A small gearmotor drives the robot's door through a pinion and an internal rack. Please design the plate that hangs the motor under a steel shelf and lets the fitter set the tooth clearance.

Datum: the motor's shaft, pointing up; x runs toward the centre of the rack, and z = 0 is the shelf's underside. The motor is 32 mm in diameter and weighs 0.2 kg. Its face has four M3 threads at (±9, ±9) and a 12 mm pilot, 2.5 mm high.

The shelf has a window of 44 × 28 mm centred at x = 8, through which pinion and shaft pass, and two M3 threads at (12, ±26). The motor must be able to shift 1 mm either way along x.

At peak the teeth push with 22 N along the rack and 8 N apart. 3,000 a year.

The forces are small, so a flat laser-cut plate of 2.28 mm DC01 is enough, and it needs no bend.

It lies against the shelf's underside. The motor bolts up to it through four 3.4 mm holes, with the screw heads inside the shelf's window. A 12.3 mm hole centres the pilot, so the screws don't have to locate the shaft.

The mesh is set by two slots at (12, ±26), 3.4 mm wide, that allow 1 mm of movement each way along x. The tooth force that pushes the gears apart acts in that same direction, 8 N, and the friction of two tightened M3 screws holds it. Wide washers bridge the slots.

The body is 46 × 38 mm, which covers the window, with 1 mm over at each end in the middle setting. Two rounded ears, 14 mm wide, reach out only where the slots need them. Slots in this plate, with plain threads in the shelf, let the fitter do the adjusting from below.

The part in FreeCAD (millimetres):

```python
"""Motor plate. Its slots set the mesh. Here z = 0 is the plate's lower face, where the motor bears; the shelf's underside is at z = SHEET."""

import FreeCAD as App
import Part
from FreeCAD import Vector

SHEET = 2.28  # 13 gauge
CLEAR = {3: 3.4, 4: 4.5, 5: 5.5, 6: 6.6}  # ISO 273 medium
MOTOR_HOLES = [(x, y) for x in (-9, 9) for y in (-9, 9)]
MOTOR_PILOT = 12
MOTOR_PLATE = (46, 38)
MOTOR_PLATE_X = 8
MOTOR_SLOTS = [(12, -26), (12, 26)]
MESH_SET = 1


def slot(centres, width):
    """A slot along x about the origin, SHEET thick; centres is the distance between its end centres."""
    h, r = centres / 2, width / 2
    a, b = Vector(-h, -r, 0), Vector(h, -r, 0)
    c, d = Vector(h, r, 0), Vector(-h, r, 0)
    wire = Part.Wire([
        Part.LineSegment(a, b).toShape(),
        Part.Arc(b, Vector(h + r, 0, 0), c).toShape(),
        Part.LineSegment(c, d).toShape(),
        Part.Arc(d, Vector(-h - r, 0, 0), a).toShape(),
    ])
    return Part.Face(wire).extrude(Vector(0, 0, SHEET))


def holes(diameter, places):
    return [Part.makeCylinder(diameter / 2, SHEET, Vector(x, y, 0)) for x, y in places]


length, width = MOTOR_PLATE
plate = Part.makeBox(length, width, SHEET, Vector(MOTOR_PLATE_X - length / 2, -width / 2, 0))
corners = [e for e in plate.Edges if abs(e.CenterOfMass.z - SHEET / 2) < 1e-6]
plate = plate.makeFillet(4, corners)

ears = slot(2 * MOTOR_SLOTS[1][1], 14).rotated(Vector(0, 0, 0), Vector(0, 0, 1), 90)
plate = plate.fuse(ears.translated(Vector(MOTOR_SLOTS[0][0], 0, 0))).removeSplitter()

cuts = [slot(2 * MESH_SET, CLEAR[3]).translated(Vector(x, y, 0)) for x, y in MOTOR_SLOTS]
cuts += holes(CLEAR[3], MOTOR_HOLES)
cuts += holes(MOTOR_PILOT + 0.3, [(0, 0)])
plate = plate.cut(cuts)

result = plate
Part.show(result)
```
